The pilot of a spraying drone watches the jet through a sealed 35 g camera, which must be held looking forward at the front end of the battery tray's left wall. The wall is 2 mm thick and has two 3.4 mm holes 6 mm behind its front edge, 28 mm apart vertically. The camera's body is 30.2 mm wide, 36 high and 33 long, with an 18 mm lens standing 9 mm ahead of it, 16 mm above the underside; two M3 threads lie in its right flank, 19 mm from its back at heights 6 and 26, and a 12 mm plug enters from below, 12 mm from the back and 6 mm left of the lens. Expect spray, vibration and 5 g shocks, and 50 units a year.

At 5 g the camera weighs only 1.7 N, so knocks and handling set the walls, not the load. I print a box in PA12, open in front, with sides and roof of 3.8 mm and a 3 mm back.

The camera slides in from the front with 0.2 mm to spare below and above, and two screws through the right side hold it. The walls end 1 mm short of the lens's front, so they shield the body without entering the picture. The floor's front edge slopes up.

A 14 mm hole in the floor lets the plug through with 1 mm all round, so the cable comes off with the camera in place. A 3 mm flange reaches back along the outside of the tray's wall to the two bolt holes, and the box itself sits ahead of the wall's edge.

CAD program (CadQuery, mm):

```python
"""Camera housing.

The origin lies on the lens's axis at the back of the box, 1 mm ahead of the tray wall's front edge; x points right, y forward, z up.
TRAY_HALF, CAMERA_AT (this origin) and CAMERA_BOLTS are measured in the aircraft's own frame, with x = 0 in the tray's middle.
"""

import cadquery as cq

SIDES = (1, -1)
TRAY_HALF = 60
CAMERA_AT = (-59, 101, -46)
CAMERA_BOLTS = [(94, CAMERA_AT[2] + 14 * s) for s in SIDES]
CAMERA_PLUG = (-6, 15)

SIDE = "YZ"  # sketches in y and z, along x

wall = -TRAY_HALF - CAMERA_AT[0]

housing = (
    cq.Workplane(SIDE)
    .polyline([(0, -24), (32, -24), (44, -18), (44, 24), (0, 24)])
    .close()
    .extrude(19, both=True)
    .edges("|X")
    .fillet(2)
)
tab = (
    cq.Workplane(SIDE)
    .workplane(offset=wall - 3)
    .center(-8, 0)
    .rect(20, 40)
    .extrude(3)
    .edges("|X")
    .fillet(1.5)
)
cavity = (
    cq.Workplane("XY")
    .box(2 * 15.2, 44 - 3, 20.2 + 16.2, centered=(True, False, False))
    .translate((0, 3, -16.2))
)
plug = cq.Workplane("XY").workplane(offset=-24).pushPoints([CAMERA_PLUG]).circle(14 / 2).extrude(8)
bolts = (
    cq.Workplane(SIDE)
    .workplane(offset=wall - 3)
    .pushPoints([(y - CAMERA_AT[1], z - CAMERA_AT[2]) for y, z in CAMERA_BOLTS])
    .circle(3.4 / 2)
    .extrude(3)
)
side_holes = (
    cq.Workplane(SIDE)
    .workplane(offset=15)
    .pushPoints([(22, 10 * s) for s in SIDES])
    .circle(3.4 / 2)
    .extrude(4)
)

result = housing.union(tab).cut(cavity).cut(plug).cut(bolts).cut(side_holes)
```
